Job: to carry the turning side of a robot joint on crossed rollers, and to hold the threads that the next link is bolted to. Datum is its front face, against a toothed gear ring.

- Gear ring: spigot 23.195 mm, 1.5 mm long, which must be centred. An O-ring of 0.6 mm cord lies behind it, squeezed to 0.47.
- Screws: twelve M2 places on a 27 mm circle, every 30 degrees from 0. Ten take the link, and those at 0 and 180 hold the output plate. Four M1.6 gear screws at 45, 135, 225 and 315. One 2 mm dowel at 105, entering 2.2 mm.
- Rollers: 42 of 2 x 1.9 mm, crossed on a 27 mm circle, 7.5 mm behind the datum, squeezed by 0.002 mm.
- A seal lip for a 30 mm shaft runs between 0.2 and 2.2 mm.
- Through the middle passes a 19.8 mm sleeve that flexes 0.1 mm outward. A fixed wall stands at 10.5 mm.
- Around it stands the fixed outer ring, 30.6 mm in bore from 2.2 to 5.2 mm, and 27.7 mm from there to its own raceway.
- Loads: 4.8 N m torque, 2.84 N m tilting.
- 1,500 pieces yearly.

One piece has to be both raceway and threaded flange. 100Cr6 allows that if the blank is first quenched and tempered to about 32 HRC, turned and tapped in that state, and only the raceway is then induction hardened. Even a slow seal lip wants a track of at least 30 HRC, which annealed steel does not reach. Raceway, gear seat and seal land are then ground together, so they run true to each other.

The front 4.8 mm is 30 mm across. It gives the lip its track and surrounds the threads, which are 3 mm deep with 0.7 mm of drill run-out and so end before the ring steps down. Between neighbouring M2 and M1.6 threads 1.7 mm of metal remains.

Behind that the ring is 26.3 mm across, with a 90 degree groove centred at 7.5 mm. A relief 0.4 mm wide at its root lets the grinding wheel run out. The 21.6 mm bore leaves 0.9 mm around the sleeve, 0.8 when it flexes, and 1.2 mm of steel under the relief. The front seat is 1.97 mm deep, for the spigot and the squeezed O-ring. The length of 9.8 mm stays 0.7 mm off the fixed wall.

CAD program (FreeCAD, mm):

```python
"""Inner ring."""

import math
import FreeCAD as App
import Part
from FreeCAD import Vector

EDGE = 0.15  # broken edge
LEAD = 0.3  # lead-in chamfer
PLATE_T = 3
SPLINE_SHOWS = 4.3
M16, M2 = (1.6, 0.35), (2, 0.4)
M2_CLEAR = 2.2
TAP_RUNOUT = 0.7  # drilled beyond a blind thread or a reamed depth
MOUTH = 0.4  # a hole's chamfer is this much wider than the hole
DOWEL_D = 2
DOWEL_DRILL = 1.9
OUTPUT_PCD, OUTPUT_HOLES = 27, 12
OUTPUT_ANGLES = [360 / OUTPUT_HOLES * k for k in range(OUTPUT_HOLES)]
OUTPUT_THREAD = 3
OUTPUT_DOWEL_ANGLE = 105
RING_DOWEL_DEEP = 2.2
SPLINE_SCREW_ANGLES = (45, 135, 225, 315)
SPLINE_T, SPLINE_SPIGOT, SPLINE_SEAT_D = 4.8, 1.5, 23.2
GLAND = 0.47
ROLLER_D = 2
ROLLER_PCD = 27
PRELOAD = 0.002  # across a roller; the rollers' grade is picked for a drag of 0.01 to 0.03 N m
VEE = (ROLLER_D - PRELOAD) / math.sqrt(2)  # half the diagonal of the square raceway
RING_GAP = 0.35  # from the rollers' circle to each ring's land
FLANK = VEE - RING_GAP
RACE_Z = 8  # the rollers' plane, behind the outer ring's front face, which lies 0.5 ahead of this ring's
INNER_L, INNER_BORE, INNER_LAND_L = 9.8, 21.6, 4.8
RELIEF_W, RELIEF_D = 0.4, 24
SEAL_D = 30
Z_OUTER = PLATE_T + SPLINE_SHOWS
Z_INNER = PLATE_T + SPLINE_T
Z_RACE = Z_OUTER + RACE_Z
INNER_RACE_Z = Z_RACE - Z_INNER
INNER_LAND_D = ROLLER_PCD - 2 * RING_GAP


def land(d, z0, z1, front=0, rear=0):
    """One diameter of a turned profile from z0 to z1, with the chamfers of its two ends, as corners (diameter, z, chamfer)."""
    return [(d, z0, front), (d, z1, rear)]


INNER_RACEWAY = [(INNER_LAND_D, INNER_RACE_Z - FLANK, 0), (ROLLER_PCD - 2 * VEE + RELIEF_W, INNER_RACE_Z - RELIEF_W / 2, 0),
                 *land(RELIEF_D, INNER_RACE_Z - RELIEF_W / 2, INNER_RACE_Z + RELIEF_W / 2),
                 (ROLLER_PCD - 2 * VEE + RELIEF_W, INNER_RACE_Z + RELIEF_W / 2, 0), (INNER_LAND_D, INNER_RACE_Z + FLANK, 0)]
INNER_OUTSIDE = [*land(SEAL_D, 0, INNER_LAND_L, EDGE, LEAD), (INNER_LAND_D, INNER_LAND_L, 0.5), *INNER_RACEWAY, (INNER_LAND_D, INNER_L, LEAD)]
INNER_INSIDE = land(SPLINE_SEAT_D, 0, SPLINE_SPIGOT + GLAND, front=LEAD) + land(INNER_BORE, SPLINE_SPIGOT + GLAND, INNER_L, rear=LEAD)


def chamfered(corners):
    """A closed run of corners (diameter, z, chamfer) as points (radius, z)."""
    points = []
    for k, (d, z, size) in enumerate(corners):
        if not size:
            points.append((d / 2, z))
            continue
        for d1, z1, _ in (corners[k - 1], corners[(k + 1) % len(corners)]):
            share = size / math.hypot((d1 - d) / 2, z1 - z)
            points.append(((d + (d1 - d) * share) / 2, z + (z1 - z) * share))
    return points


def half_section(outside, inside):
    """The face that a turned piece is revolved from."""
    points = [Vector(r, 0, z) for r, z in chamfered(outside + inside[::-1])]
    return Part.Face(Part.makePolygon(points + points[:1]))


def polar(radius, angle):
    return radius * math.cos(math.radians(angle)), radius * math.sin(math.radians(angle))


def bolt_circle(pcd, angles, z):
    """Places on a face that looks to the front."""
    return [Vector(*polar(pcd / 2, angle), z) for angle in angles]


def blind_hole(d, depth, drill_d, mouth_d):
    """What a drill, a countersink and a tap or reamer take out, above z = 0."""
    sink = (mouth_d - d) / 2
    cone = Part.makeCone(mouth_d / 2, d / 2, sink)
    bore = Part.makeCylinder(d / 2, depth - sink, Vector(0, 0, sink))
    drill = Part.makeCylinder(drill_d / 2, TAP_RUNOUT, Vector(0, 0, depth))
    return cone.fuse(bore).fuse(drill).removeSplitter()


def tapped_hole(thread, depth, mouth_d=None):
    d, pitch = thread
    return blind_hole(d, depth, d - pitch, mouth_d or d + MOUTH)


def dowel_hole(depth):
    return blind_hole(DOWEL_D, depth, DOWEL_DRILL, DOWEL_D + MOUTH)


ring = half_section(INNER_OUTSIDE, INNER_INSIDE).revolve(Vector(0, 0, 0), Vector(0, 0, 1), 360)

holes = []
for hole, angles in (
    (tapped_hole(M2, OUTPUT_THREAD, M2_CLEAR), OUTPUT_ANGLES),
    (tapped_hole(M16, OUTPUT_THREAD), SPLINE_SCREW_ANGLES),
    (dowel_hole(RING_DOWEL_DEEP), [OUTPUT_DOWEL_ANGLE]),
):
    holes += [hole.translated(place) for place in bolt_circle(OUTPUT_PCD, angles, 0)]

result = ring.cut(holes)
Part.show(result)
```
